We need something to keep a collimating lens on its seat in a lens barrel. If the lens moves, the beam goes out of focus.

The lens is glass, 35 mm in diameter and 17 g. Its flat side rests on a shoulder in the barrel, and everything here is measured from that shoulder. The rim is 3 mm thick. The outer face is convex: 4.0 mm up at a diameter of 33, and 11.1 mm up in the middle. The beam leaving it is 32 mm across and must not be clipped.

The barrel has an internal thread M37 x 0.75, 6H, from 3.6 mm above the shoulder to its open end at 12 mm. Your part goes in from that end, after the lens, and should stay inside.

The barrel lies horizontally in air at 15 to 60 °C, and stray reflections are unwelcome. Make it for 200 units a year, one in each.

A threaded ring suits this seat: it presses evenly all round and can be run in gently against glass. Its lower inside corner touches the convex face on a circle of 33 mm. That bore leaves 0.5 mm round the 32 mm beam and still overlaps the 35 mm lens by 1 mm all round.

The ring is 4 mm long. It bears 4 mm above the shoulder, so it ends at 8, well inside the barrel, with 4 / 0.75 = 5.3 turns of thread engaged. The lens weighs under 0.2 N, so the thread has little to carry. A spot of lacquer keeps it from working loose.

The middle of the lens stands 3 mm out through the ring, so a straight blade can't reach across. Two slots in the outer face, 2 wide and 1 deep, take a forked ring spanner instead.

It is turned from 6061-T6 tube, the slots are milled, and it is anodised black against reflections. The thread is cut to 6g, which leaves room for the coating.

CAD program (FreeCAD, mm):

```python
"""Lens ring. z = 0 is the end that bears on the lens, 4 mm above the barrel's shoulder; z points to the barrel's open end."""

import FreeCAD as App
import Part
from FreeCAD import Vector

RING_D = 37
RING_BORE = 33
RING_L = 4
RING_SLOT_W = 2
RING_SLOT_H = 1


def ring(outside, bore, height):
    return Part.makeCylinder(outside / 2, height).cut(Part.makeCylinder(bore / 2, height))


nut = ring(RING_D, RING_BORE, RING_L)
# slots for a ring spanner
slots = Part.makeBox(
    2 * RING_D, RING_SLOT_W, RING_SLOT_H,
    Vector(-RING_D, -RING_SLOT_W / 2, RING_L - RING_SLOT_H),
)
nut = nut.cut(slots)

result = nut
Part.show(result)
```
